Design the outer race of a starter freewheel. It is bolted to a gear whose top face is height 0.
- Gear: spigot 82.97 mm, free for 7.5 mm below 0. Three M8 x 16 screws, heads 13 x 8 mm, on a 66 mm circle; 11.5 mm of each enters the gear.
- Inside turns a 45 mm hub. When driven clockwise, seen from above, it must jam three 13 x 13 mm rollers that stand on the gear. Torque 40 N m, stalls 80 N m; contact length 11.5 mm; friction 0.1.
- Behind each roller: a plunger, 3.9 mm across and 8.5 mm long, and a spring that sits 1 mm behind the plunger's face. The spring needs 11.3 mm at rest and never under 7 mm.
- A sheet cup, 95.4 mm inside, covers rim and top, with its edge rolled under. It has a 4 mm hole over each hole in the ring's rim. Under its lid the rollers need 0.1 to 0.3 mm of end play.
- Oil must leave through the rim.
- 30,000 a year.

The rollers decide the material. With an 8 degree wedge, 40 N m squeezes each one with 593 / 0.070 = 8.5 kN, or 2,310 MPa at the hub. So the ring is forged in 16MnCr5 and carburised. The half angle's tangent, 0.070, stays under the friction of 0.1.

Each ramp is an eccentric arc, so the angle hardly changes as the roller moves. The pockets have one section right through and 3 mm corners, so they can be broached. The back wall stops the roller after 2.5 mm, with the spring still 9.1 mm long.

The plunger guides are reamed 4 mm. They are drilled from the rim through a 5 mm entry, which starts on a milled flat; its drill point centres the guide. A 4 mm drain leads oil out of each pocket.

The ring is 95.3 mm across and 16.2 mm high: 3 mm of register and 13.2 mm for the rollers. Counterbores leave 4.5 mm under the screw heads, which end below the top.

The part in CadQuery (millimetres):

```python
"""Housing. The outer race. Height 0 is its underside, 3 mm below the gear's top face."""

from math import asin, cos, degrees, radians, sin, sqrt, tan
import cadquery as cq

EDGE = 0.5
HSS_POINT = 118
ROLLER_D, ROLLER_L = 13, 13  # DIN 5402 bearing roller
HOUSING_Z = 26
SEAT_Z = 29  # the gear's top face; this and HOUSING_Z, the ring's underside, are heights in the whole clutch
REGISTER_D = 83  # centres the housing
RACE_D = 45
ROLLERS, END_PLAY = 3, 0.2
COVER_D = 97
COVER_T = 0.8


def polar(r, angle, z=0):
    return cq.Vector(r * cos(radians(angle)), r * sin(radians(angle)), z)


HOUSING_D, HOUSING_BORE, HOUSING_LEAD = COVER_D - 2 * COVER_T - 0.1, RACE_D + 1, 1.2
REGISTER_H = SEAT_Z - HOUSING_Z
HOUSING_H = REGISTER_H + ROLLER_L + END_PLAY
SCREW_CIRCLE, COUNTERBORE_D = 66, 14
SCREW_HOLE_D, SCREW_SINK_D, SCREW_SEAT_Z = 9, 9.6, 7.5  # the chamfer clears the fillet under the head
SCREWS = [polar(SCREW_CIRCLE / 2, k * 360 / ROLLERS) for k in range(ROLLERS)]
POCKET_ANGLE, ROLLER_ANGLE, WEDGE_ANGLE = 72, -20, 8
ROLLER_TRAVEL, POCKET_LEAD, POCKET_R = 2.5, 3, 3  # the roller's room behind and ahead; corner radius
ROLLER_Z = REGISTER_H + ROLLER_L / 2
ROLLER_AT = polar((RACE_D + ROLLER_D) / 2, ROLLER_ANGLE)
RAMP_ANGLE, PATH_R = ROLLER_ANGLE - WEDGE_ANGLE, ROLLER_AT.Length / cos(radians(WEDGE_ANGLE))
RAMP_CENTRE = ROLLER_AT - polar(PATH_R, RAMP_ANGLE)
RELEASED_AT = RAMP_CENTRE + polar(PATH_R, RAMP_ANGLE + degrees(ROLLER_TRAVEL / PATH_R))
BACK_WALL_Y = RELEASED_AT.y + ROLLER_D / 2
POCKETS = [POCKET_ANGLE + k * 360 / ROLLERS for k in range(ROLLERS)]
RIM_HOLE_D = 4
GUIDE_D, GUIDE_END_Y = 4, 8.5  # reamed H7
ENTRY_D, ENTRY_END_Y = 5, BACK_WALL_Y - 0.1  # this drill's point centres the guide and chamfers its mouth
ENTRY_AT = cq.Vector(ROLLER_AT.x, -sqrt((HOUSING_D / 2) ** 2 - ROLLER_AT.x**2), ROLLER_Z)
NOTCH_W, NOTCH_L, NOTCH_DEPTH, NOTCH_Z = 10, 10, 2.5, 6  # a flat in the rim, on which that drill starts square
NOTCH_AT = cq.Vector(ENTRY_AT.x - ENTRY_D / 2, ENTRY_AT.y + NOTCH_DEPTH - NOTCH_W / 2, 0)
DRAIN_ANGLE, DRAIN_SKEW, DRAIN_DEPTH = -17, 10, 14  # the skew keeps it off the loaded part of the ramp
DRAIN_AT = polar(HOUSING_D / 2, DRAIN_ANGLE, ROLLER_Z)
DRAIN_WAY = polar(-1, DRAIN_ANGLE - DRAIN_SKEW)


def drill_point(d, angle):
    return d / 2 / tan(radians(angle / 2))


def drilled(d, depth, angle=HSS_POINT):
    """What a drill takes out, from the origin along z."""
    return (
        cq.Workplane("XZ")
        .polyline([(0, 0), (d / 2, 0), (d / 2, depth), (0, depth + drill_point(d, angle))])
        .close()
        .revolve(360, (0, 0), (0, 1))
    )


def roller_pocket():
    """One pocket, open to the bore: the ramp's circle between two walls."""
    ramp_r = PATH_R + ROLLER_D / 2
    lead_angle = RAMP_ANGLE - degrees(POCKET_LEAD / PATH_R)
    back_angle = degrees(asin((BACK_WALL_Y - RAMP_CENTRE.y) / ramp_r))
    front_angle = lead_angle - degrees(asin(ROLLER_D / 2 / ramp_r))
    back = RAMP_CENTRE + polar(ramp_r, back_angle)
    middle = RAMP_CENTRE + polar(ramp_r, (back_angle + front_angle) / 2)
    front = RAMP_CENTRE + polar(ramp_r, front_angle)
    front_start = RAMP_CENTRE + polar(ROLLER_D / 2, lead_angle - 90)
    return (
        cq.Workplane("XY")
        .moveTo(0, BACK_WALL_Y)
        .lineTo(back.x, back.y)
        .threePointArc((middle.x, middle.y), (front.x, front.y))
        .lineTo(front_start.x, front_start.y)
        .close()
        .extrude(HOUSING_H)
        .edges("|Z")
        .filter(lambda e: e.Center().x > HOUSING_BORE / 2)
        .fillet(POCKET_R)
    )


def milled(outline):
    """What a cutter with round corners takes out of the housing, down to this outline."""
    return outline.extrude(HOUSING_H).faces("<Z").edges().fillet(EDGE)


outer_r, register_r = HOUSING_D / 2, REGISTER_D / 2
counterbores = milled(
    cq.Workplane("XY", origin=(0, 0, SCREW_SEAT_Z)).pushPoints(SCREWS).circle(COUNTERBORE_D / 2)
)
notch = milled(
    cq.Workplane("XY", origin=(NOTCH_AT.x + NOTCH_L / 2, NOTCH_AT.y, NOTCH_Z)).slot2D(NOTCH_L + NOTCH_W, NOTCH_W)
)
entry = drilled(ENTRY_D, ENTRY_END_Y - ENTRY_AT.y).rotate((0, 0, 0), (1, 0, 0), -90).translate(ENTRY_AT)
guide = drilled(GUIDE_D, GUIDE_END_Y - ENTRY_AT.y).rotate((0, 0, 0), (1, 0, 0), -90).translate(ENTRY_AT)
drain = (
    cq.Workplane(cq.Plane(origin=DRAIN_AT, normal=DRAIN_WAY))
    .circle(RIM_HOLE_D / 2)
    .extrude(DRAIN_DEPTH, both=True)
)

register = cq.Workplane("XY").circle(register_r).extrude(REGISTER_H).faces(">Z").edges().fillet(EDGE)
housing = (
    cq.Workplane("XY")
    .circle(outer_r)
    .extrude(HOUSING_H)
    .cut(register)
    .faces("<Z")
    .edges()
    .chamfer(EDGE)
    .faces(">Z")
    .edges()
    .chamfer(HOUSING_LEAD)
    .cut(cq.Workplane("XY").circle(HOUSING_BORE / 2).extrude(HOUSING_H))
    .cut(counterbores)
)
housing = (
    housing.copyWorkplane(cq.Workplane("XY", origin=(0, 0, SCREW_SEAT_Z)))
    .pushPoints(SCREWS)
    .cskHole(SCREW_HOLE_D, SCREW_SINK_D, 90)
)
for angle in POCKETS:
    for tool in (roller_pocket(), notch, entry, guide, drain):
        housing = housing.cut(tool.rotate((0, 0, 0), (0, 0, 1), angle))

result = housing
```
